The outer end of a lifting arm's link must be fixed to its elbow shaft without slipping. Use the point on the pivot axis midway across the link as datum.

The link is a welded box of mild steel with two 4 mm side sheets, whose outer faces lie 70 mm either side of the datum. The sheets end in a 50 mm radius about the pivot. The shaft is 45 mm, ground to h6, and carries a parallel key 14 x 9 x 125, centred on the datum and sunk 5.5 mm into the shaft. The plates that hold the shaft's bearings have their inner faces at ±167 mm.

Up to 710 N m passes from link to shaft, mostly one way. The shaft must not creep endwise, and must come out for repair. Every arm has two such joints, which makes 60 a year.

Thin sheets cannot hold a key, so a thick sleeve goes through both and is welded to them. It is 156 mm long. That covers the whole key and leaves 8 mm outside each sheet for the weld.

At 710 N m the key presses with 710 / 0.0225 = 31.6 kN. Its straight length of 111 mm bears 3.5 mm deep in the sleeve, so the pressure is 81 MPa, which S235 bears. The same steel as the sheets also welds without trouble.

An outside diameter of 75 mm leaves 11 mm of wall over the keyway, and about 12 mm of sheet around the sleeve.

It is turned and bored through, and the keyway is broached from end to end. The bore is honed to H7 after welding, which distorts it. An M10 set screw opposite the keyway stops endwise creep and lets the shaft go for repair.

The model, in build123d:

```python
"""Elbow boss."""

from build123d import *

LINK_KEY = (14, 9, 125, 5.5, 3.8)
UCF209 = dict(name="Elbow bearing", bore=45, side=137, bolts=105, screw=14, bolt_l=35, flange=18, housing=38, hub=106, height=52.2, ring=56.8, width=49.2, track=70, middle=22, grub=8)
BOSS_L = 156
ELBOW_BOSS_D = 75
ELBOW_SHAFT_D = UCF209["bore"]
X, Y, Z = Vector(1, 0, 0), Vector(0, 1, 0), Vector(0, 0, 1)
HANGING = (Align.CENTER, Align.CENTER, Align.MAX)


def on(origin, z=Z, x=None):
    """A place with its z along z, and its x along x."""
    return Plane(origin=origin, x_dir=x or (Y if abs(z.X) > 0.9 else X), z_dir=z).location


def turned(outline):
    """A round piece from its half section, given as (diameter, z)."""
    with BuildPart() as piece:
        with BuildSketch(Plane.XZ):
            Polygon(*[(d / 2, z) for d, z in outline], align=None)
        revolve(axis=Axis.Z)
    return piece.part


def hub_keyway(bore, key, z0, z1):
    with Locations((0, 0, z0)):
        Box(bore / 2 + key[4], key[0], z1 - z0, align=(Align.MIN, Align.CENTER, Align.MIN), mode=Mode.SUBTRACT)


def bore_outline(d, z0, z1, lead=1):
    """A bore from z1 back to z0, with a lead-in at each mouth."""
    return [(d + 2 * lead, z1), (d, z1 - lead), (d, z0 + lead), (d + 2 * lead, z0)]


def shaft_outline(d, z0, z1, lead=1):
    return [(d - 2 * lead, z0), (d, z0 + lead), (d, z1 - lead), (d - 2 * lead, z1)]


def boss_set_place(d):
    return on((-d / 2, 0, 0), -X)


def boss(d, bore):
    with BuildPart() as piece:
        add(turned(shaft_outline(d, -BOSS_L / 2, BOSS_L / 2) + bore_outline(bore, -BOSS_L / 2, BOSS_L / 2)))
        with Locations(boss_set_place(d)):
            Cylinder(5, d / 2, align=HANGING, mode=Mode.SUBTRACT)
    return piece.part


with BuildPart() as piece:
    add(boss(ELBOW_BOSS_D, ELBOW_SHAFT_D))
    hub_keyway(ELBOW_SHAFT_D, LINK_KEY, -BOSS_L / 2, BOSS_L / 2)

result = piece.part
```
